A bow plane of an underwater vehicle is carried and turned by one shaft that sticks out through the hull. From the actuator's front face outward: a 24.1 mm square socket, 30 mm deep, has its floor 51 mm behind the face; a bush of 30.25 mm bore fills the 20 mm before the face; the main bearing sits from 165 to 249 mm, in a housing bored to 70 mm. A retaining collar must be pinned on at 154.5 mm.

The plane begins at 256 mm and has a round socket to 581 mm. It is put on last and screwed down through one face. At full speed it takes 3.1 kN, centred 695 mm out, and up to 177 Nm. Sea water; six a year.

Bending rules here. At the main bearing's outer end the moment is 3.1 kN × 446 mm = 1.4 kNm. In a 50 mm bar that is 113 MPa, and I allow 123 MPa in 316. A 45 mm bar would see 155 MPa.

The actuator's bush takes only 30 mm, so the inner end is turned down, and the step lies 1 mm outside the actuator's face. The last 30 mm are milled to a 24 mm square, which carries 177 Nm at 62 MPa in shear.

Three M12 threads, at 440, 500 and 560 mm, go right through the bar and hold the plane. They cut into the fibres that bending stresses most, but there the moment has dropped to about 0.86 kNm, so the stress stays under 120 MPa. The collar's 8 mm pin hole is drilled at right angles to them, along the neutral axis.

The model, in FreeCAD:

```python
"""Plane stock."""

import FreeCAD as App
import Part
from FreeCAD import Vector

STOCK = 30
SQUARE = 24
SOCKET = 30
STOCK_FOOT = -50.5
BOW_SERVO_Y = 600
BOW_STOCK = 50
BOW_CARRIER = (765, 825)
BOW_STOCK_END = 1180
PLANE_SCREWS = (1040, 1100, 1160)
DOWEL_GRIP = 0.03
X = Vector(1, 0, 0)
Y = Vector(0, 1, 0)


def through(at, along, d, thick):
    return Part.makeCylinder(d / 2, thick + 4, at - along * 2, along)


def dowelled(at, along, d, thick):
    """A hole that is reamed under size, to grip a dowel."""
    return through(at, along, d - DOWEL_GRIP, thick)


def turned(points):
    """A piece turned about Z."""
    outline = Part.makePolygon([Vector(r, 0, z) for r, z in points + points[:1]])
    return Part.Face(outline).revolve(Vector(0, 0, 0), Vector(0, 0, 1), 360)


def square_end():
    """The four flats of a stock, which plug into the output hub."""
    flat = Part.makeBox(STOCK - SQUARE / 2, 2 * STOCK, SOCKET + 1, Vector(SQUARE / 2, -STOCK, STOCK_FOOT - 1))
    return [flat.rotated(Vector(0, 0, 0), Vector(0, 0, 1), turn) for turn in (0, 90, 180, 270)]


COLLAR_Z = BOW_CARRIER[0] - BOW_SERVO_Y - 10.5

holes = [dowelled(Vector(0, -BOW_STOCK / 2, COLLAR_Z), Y, 8, BOW_STOCK)]
holes += [through(Vector(-BOW_STOCK / 2, 0, y - BOW_SERVO_Y), X, 12, BOW_STOCK) for y in PLANE_SCREWS]

lead = 0.5
top = BOW_STOCK_END - BOW_SERVO_Y
stock = turned([
    (0, STOCK_FOOT),
    (STOCK / 2 - lead, STOCK_FOOT),
    (STOCK / 2, STOCK_FOOT + lead),
    (STOCK / 2, 1),
    (BOW_STOCK / 2 - lead, 1),
    (BOW_STOCK / 2, 1 + lead),
    (BOW_STOCK / 2, top - lead),
    (BOW_STOCK / 2 - lead, top),
    (0, top),
])

result = stock.cut(square_end()).cut(holes).removeSplitter()
Part.show(result)
```
